A vertical stretch hose carries concrete dust behind a working drill and needs a rigid guard round it. Take the hose's axis and the underside of the guard's 4 mm aluminium top plate as datum. The hose is 38 mm across and hangs from a 32 mm aluminium pipe. That pipe leaves to the rear 48 mm down, through a bend of 64 mm centreline radius that ends 64 mm behind the axis. The hose clip sits 125 mm down and reaches 31 mm from the axis; its screw lies 23 mm behind the axis and is tightened from the right with the guard in place. Below, another pipe comes in level from the front, 15° round toward the right, the side from which the clip is tightened, and turns up into the hose; it moves up and down, and the top of its level part comes to 258 mm down at the highest. The lower end of the hose's stretching length moves with it, between 186 and 282 mm down; below that a 22 mm cuff grips the pipe. The plate rests on a beam in front, which stands 61 mm from the axis. 100 a year.

A length of round tube guards the hose from every side, so the part is sawn from 6061-T6 tube and its two ports and its slot are milled. It welds to the aluminium top plate and pipe, and all three are then anodised together. The weld to the plate runs round the rear half only, since a bead in front would meet the beam 1 mm away.

The tube is 120 mm across with a 3 mm wall. That stays inside the beam's 61 mm and leaves 26 mm between the clip and the wall. It is 286 mm long, which takes the lower edge 286 − 282 = 4 mm past the stretching length at its lowest. The bottom is open, so nothing collects in it.

A plain tube that stays 12 mm above the incoming pipe at its highest is only 246 mm long: with the pipe at its lowest, the last 282 − 246 = 36 mm of the stretching length hang bare below it, and the cuff under them. So the longer tube has a slot in its lower edge, 40 mm wide and 40 mm high with a round end, 15° round from the front toward the side port. The incoming pipe passes there with (40 − 32) / 2 = 4 mm at each side, and about 12 mm above it at its highest. Only that slot stays open beside the stretching length, and the cuff, backed by its pipe, still shows below.

The rear port is 33.2 mm for a 32 mm pipe. The pipe is still bending where it crosses the wall, 64 − √(64² − 7²) = 0.4 mm off level at the inner face. The 20 mm side port lets a driver reach the clip's screw.

CAD program (CadQuery, mm):

```python
"""Hose shroud. It guards the stretch hose and is open below: all dust goes on to the extractor's bag.

The hose's axis is z, measured up from the floor; the top plate's underside is z = 396. x points right and y to the rear.
"""

import cadquery as cq

TIE_Z = (371, 396)
CAN_D = 120
CAN_WALL = 3
CAN_Z = (110, TIE_Z[1])  # the stretch hose's lower end sinks to 114
CAN_TURN, PIPE_SLOT = 15, 40  # the suction pipe comes in so far round from the front; its slot is as high as it is wide
OUTLET_Z = 348
OUTLET_PORT = 33.2
STRETCH_Z, HOSE_LAP = (200, 260), 22  # the stretch hose is 50 to 146 long between its cuffs
CLIP_Z, CLIP_WORM, CLIP_PORT = (STRETCH_Z[0] - HOSE_LAP / 2, STRETCH_Z[1] + HOSE_LAP / 2), 23, 20

outlet_port = cq.Workplane("XZ", origin=(0, 0, OUTLET_Z)).circle(OUTLET_PORT / 2).extrude(-CAN_D)

# for the upper clip's driver
clip_port = cq.Workplane("YZ", origin=(0, CLIP_WORM, CLIP_Z[1])).circle(CLIP_PORT / 2).extrude(CAN_D)

pipe_slot = (
    cq.Workplane("XZ", origin=(0, 0, CAN_Z[0]))
    .slot2D(2 * PIPE_SLOT, PIPE_SLOT, 90)  # its upper half notches the lower edge, where the suction pipe rises
    .extrude(CAN_D)
    .rotate((0, 0, 0), (0, 0, 1), CAN_TURN)
)

shroud = (
    cq.Workplane("XY", origin=(0, 0, CAN_Z[0]))
    .circle(CAN_D / 2)
    .circle(CAN_D / 2 - CAN_WALL)
    .extrude(CAN_Z[1] - CAN_Z[0])
    .cut(outlet_port)
    .cut(clip_port)
    .cut(pipe_slot)
)

result = shroud
```
